- Push key that switches a toy transmitter on and off.
- One per transmitter: 100,000 a year.
- Datum: the top of its click switch, on the key's axis. The switch's plunger is 3.1 mm thick at its top, needs 1.6 N and travels 0.25 mm.
- Housing: a 15 mm round hole on the same axis. The wall's inner face is at z 1.7 and its outer face at z 2.9.
- The circuit board lies 11 mm below the datum.
- It goes in from inside the housing before the board, and must neither fall out nor hold the switch down.
- The thumb should find it without looking.

The key has to float between housing and switch. A flange 17 mm across lies under the 15 mm hole and keeps it in. The flange stops 0.4 mm short of the wall, so a switch that stands a little high is not held down.

The body is 14.5 mm across, with 0.25 mm of play all round. It rises 2 mm above the housing with a rounded edge, which the thumb can feel.

Moulded solid, a key this thick would sink on top. It is a cup instead, with a 1.3 mm wall and a 1.4 mm roof. A stem comes down from the roof to the plunger, so the push stays on the switch's axis. A round stem, 2.2 mm thick at its root, would be 1.6 times as thick as the roof and leave a sink mark in the middle of the top. So the stem is a cross of two ribs, each 2.2 mm wide and 0.8 mm thick at the root, which is under 0.6 of the roof. Where they cross they measure 1.1 mm from corner to corner, still less than the roof.

ABS gives a clean, hard surface for a part that is always touched. The mould opens straight, with its parting in the flange, out of sight.

CAD program (CadQuery, mm):

```python
"""Power key. Heights count from the seam of the transmitter's housing; the brief's datum, the top of the switch, is at z 11.5 here."""

import math
import cadquery as cq

DRAFT = 0.75
TX_HALF, TX_WALL = 15, 1.8
KEY_FLANGE = 11.7
KEY_FLOAT = 0.4
KEY_D = 14.5
TX_BOARD_TOP = 0.5
TACT_H = 11


def pin(d, z0, z1, draft=DRAFT):
    """A round boss or hole, d across at z0, that narrows toward z1 by the draft."""
    r0, r1 = d / 2, d / 2 - (z1 - z0) * math.tan(math.radians(draft))
    return cq.Workplane(obj=cq.Solid.makeCone(r0, r1, z1 - z0, pnt=cq.Vector(0, 0, z0)))


d = KEY_D
flange = 1.25
top = TX_HALF + 1.4
wall = 1.3

key = (
    pin(d, KEY_FLANGE, top)
    .faces(">Z").edges().fillet(wall - 0.1)
    .union(pin(d + 2 * flange, KEY_FLANGE, TX_HALF - TX_WALL - KEY_FLOAT))
    .cut(pin(d - 2 * wall, KEY_FLANGE, top - wall - 0.1))
)
for size in ((2.2, 0.8), (0.8, 2.2)):  # the stem is a cross of two ribs, thin at the root so that the top doesn't sink
    rib = (
        cq.Workplane("XY", origin=(0, 0, top - wall - 0.1))
        .workplane(invert=True)
        .rect(*size)
        .extrude(top - wall - 0.1 - (TX_BOARD_TOP + TACT_H), taper=DRAFT)
    )
    key = key.union(rib)

result = key
```
